The spear launcher of an underwater vehicle tilts about a steel sleeve, 10 mm across and 28.5 mm long, that is clamped between two steel washers. Its rail is a hollow aluminium section, 25 mm wide over walls of 1.5 mm, with a 13 mm reamed hole in each wall; one bush goes into each hole from outside, centred on the sleeve. Together the pair takes a recoil of about 420 N at each shot, otherwise only a few degrees of slow tilting, ungreased in salt water, and 200 bushes are needed a year.

Aluminium corrodes where it touches stainless steel in salt water, and nobody will grease this joint. Acetal answers both: it insulates, and it slides wet or dry. I turn the bush from rod.

Its seat is 13.08 mm, a light press in the 13 mm hole, and its bore 10.2 mm, which leaves play on the sleeve after pressing. The seat is 8 mm long, much longer than the wall is thick, to guide the sleeve; two of them still leave 9 mm between their ends inside the rail.

The thin wall is where it is loaded hardest. Half the recoil there makes 210 / (13 x 1.5) = 11 MPa, which acetal bears well. A flange of 16 x 1.5 mm keeps the steel washer off the rail and takes side thrust, with 0.25 mm of play at each end of the sleeve. The leading edge has a 0.5 mm chamfer for pressing in.

CAD program (FreeCAD, mm):

```python
"""Pivot bush."""

import FreeCAD as App
import Part
from FreeCAD import Vector

EDGE = 0.5
BUSH_D, BUSH_TIGHT, BUSH_BORE, BUSH_L, BUSH_FLANGE_D, BUSH_FLANGE = 13, 0.08, 10.2, 8, 16, 1.5  # pressed into the rail

flange = Part.makeCylinder(BUSH_FLANGE_D / 2, BUSH_FLANGE)
body = Part.makeCylinder((BUSH_D + BUSH_TIGHT) / 2, BUSH_L, Vector(0, 0, -BUSH_L))
bush = flange.fuse(body).removeSplitter()
bush = bush.makeChamfer(EDGE, [e for e in bush.Edges if abs(e.CenterOfMass.z + BUSH_L) < 0.001])
bush = bush.cut(Part.makeCylinder(BUSH_BORE / 2, BUSH_L + BUSH_FLANGE + 2, Vector(0, 0, -BUSH_L - 1)))

result = bush
Part.show(result)
```
